- Two of these hold the nine slanted rollers of a mecanum wheel, one plate on each side. 1,600 a year.
- Datum: wheel axis; outer face z = 0, z toward the wheel's middle at 25 mm.
- Roller nearest +y: centre (0, 40.5, 25). Its axis slants 45° and meets this plate's side at (-16.3, 40.5, 8.7). The others follow every 40°.
- A roller with its end flanges is 45 mm long and needs 1 mm of float before its pin's nut is tightened; this allows for the nut's pull, the plates' clocking and the plastic's tolerance and swelling. It turns on a 3.8 mm pin, held by a head and an M3 nut.
- Centre spacer: 24.3 mm spigot, 1.4 high; on a 47.5 mm circle, three M4 bolts, one of them toward +y, and, midway between them, three 4.85 mm pegs.
- The wheel rolls on a 50 mm radius and carries 54 N, at times on one roller.
- A mirror-handed wheel is also made; tooling money is short.

Each roller end needs a face square to its slanted axis. I bend nine tabs in by 45° from one flat disc, so the plate needs no separate lugs. The inner faces of two opposite tabs are then 46 mm apart, which gives the roller its 1 mm, less the 0.2 mm by which the pin's nut draws the tabs in.

The material is 1.52 mm 5052-H32, laser-cut and bent at an inside radius equal to its thickness. A small round relief at each tab's root keeps the bend from tearing into the disc. The tabs have 4 mm pin holes and stay inside the 50 mm rolling radius, so only rubber meets the floor.

The centre bore is 24.6 mm. Three holes are 4.5 mm for the bolts and three are 5 mm for the pegs, so the plate cannot go on out of step. The same plate turned round serves the other side. The same blank bent the other way makes the mirror-handed wheel.

The part in CadQuery (millimetres):

```python
"""Wheel plate B. Side plate of the front right and rear left wheels: the same blank, bent the other way."""

from math import acos, atan2, cos, hypot, radians, sin, tan
import cadquery as cq

M4_CLEAR = 4.5


def touching(point, centre, radius, turn):
    """Where a tangent from the point meets a circle: turn is 1 counterclockwise from the point, -1 clockwise."""
    dx, dy = point[0] - centre[0], point[1] - centre[1]
    angle = atan2(dy, dx) + turn * acos(radius / hypot(dx, dy))
    return centre[0] + radius * cos(angle), centre[1] + radius * sin(angle)


def turned(point, angle):
    """The point turned about the wheel's axis, in degrees counterclockwise."""
    c, s = cos(radians(angle)), sin(radians(angle))
    return point[0] * c - point[1] * s, point[0] * s + point[1] * c


WHEEL_R = 50
WHEEL_W = 50
ROLLERS, ROLLER_ANGLE, ROLLER_D = 9, 45, 19
ROLLER_ORBIT = WHEEL_R - ROLLER_D / 2
PLATE_T, PLATE_BEND_R, PLATE_BORE = 1.52, 1.52, 24.6
WHEEL_PCD = 47.5
WHEEL_HOLE_D = 5
BOLT_ANGLES, PEG_ANGLES = (0, 120, 240), (60, 180, 300)  # a peg is too thick for a bolt's hole, so a plate goes on only with its tabs in step
TAB_SPAN, TAB_END_R, TAB_HOLE_D = 46, 4.5, 4
TAB_INNER, TAB_OUTER, TAB_RELIEF_R = 31.6, 45, 1
TOOTH_CORNER = (-1.7, 42)
SPACER_L = WHEEL_W - 2 * PLATE_T
BEND_SETBACK = PLATE_BEND_R * tan(radians(ROLLER_ANGLE / 2))
TAB_ROOT = TAB_SPAN / 2 / sin(radians(ROLLER_ANGLE)) - SPACER_L / 2 - BEND_SETBACK
TAB_L = SPACER_L / 2 / sin(radians(ROLLER_ANGLE)) - TAB_SPAN / 2 - BEND_SETBACK
BOLT_PLACES, PEG_PLACES = ([turned((0, WHEEL_PCD / 2), angle) for angle in angles] for angles in (BOLT_ANGLES, PEG_ANGLES))


def wheel_disc():
    """The flat part of a side plate, up to the start of each bend; the top tab points to +x."""
    step = -360 / ROLLERS
    disc = cq.Workplane("XY").moveTo(*TOOTH_CORNER)
    for k in range(ROLLERS):
        outer, inner, relief, root = (turned(point, k * step) for point in (
            (TAB_ROOT, TAB_OUTER), (TAB_ROOT, TAB_INNER), (TAB_ROOT - TAB_RELIEF_R, TAB_INNER - TAB_RELIEF_R), (TAB_ROOT, TAB_INNER - 2 * TAB_RELIEF_R)))
        disc = (
            disc.lineTo(*outer)
            .lineTo(*inner)
            .threePointArc(relief, root)
            .lineTo(*turned(TOOTH_CORNER, (k + 1) * step))
        )
    return (
        disc.close()
        .pushPoints([(0, 0)]).circle(PLATE_BORE / 2)
        .pushPoints(BOLT_PLACES).circle(M4_CLEAR / 2)
        .pushPoints(PEG_PLACES).circle(WHEEL_HOLE_D / 2)
        .extrude(PLATE_T)
    )


def wheel_tab():
    """One tab, still flat, from the end of its bend at x = TAB_ROOT."""
    eye = (TAB_L, ROLLER_ORBIT)
    lower, upper = touching((0, TAB_INNER), eye, TAB_END_R, 1), touching((0, TAB_OUTER), eye, TAB_END_R, -1)
    return (
        cq.Workplane("XY", origin=(TAB_ROOT, 0, 0))
        .moveTo(*lower)
        .threePointArc((TAB_L + TAB_END_R, ROLLER_ORBIT), upper)
        .lineTo(0, TAB_OUTER)
        .lineTo(0, TAB_INNER)
        .close()
        .pushPoints([eye]).circle(TAB_HOLE_D / 2)
        .extrude(PLATE_T)
    )


def make_wheel_plate_a():
    """Side plate of the front left and rear right wheels; the outer face lies on z = 0."""
    bend_z = PLATE_T + PLATE_BEND_R
    bend = (
        cq.Workplane("YZ", origin=(TAB_ROOT, 0, 0))
        .moveTo(TAB_INNER, 0)
        .rect(TAB_OUTER - TAB_INNER, PLATE_T, centered=False)
        .revolve(ROLLER_ANGLE, (0, bend_z), (-1, bend_z))
    )
    ear = bend.union(wheel_tab().rotate((TAB_ROOT, 0, bend_z), (TAB_ROOT, -1, bend_z), ROLLER_ANGLE))
    plate = wheel_disc()
    for k in range(ROLLERS):
        plate = plate.union(ear.rotate((0, 0, 0), (0, 0, 1), k * 360 / ROLLERS))
    return plate


other_hand = make_wheel_plate_a()
result = other_hand.mirror("YZ")
```
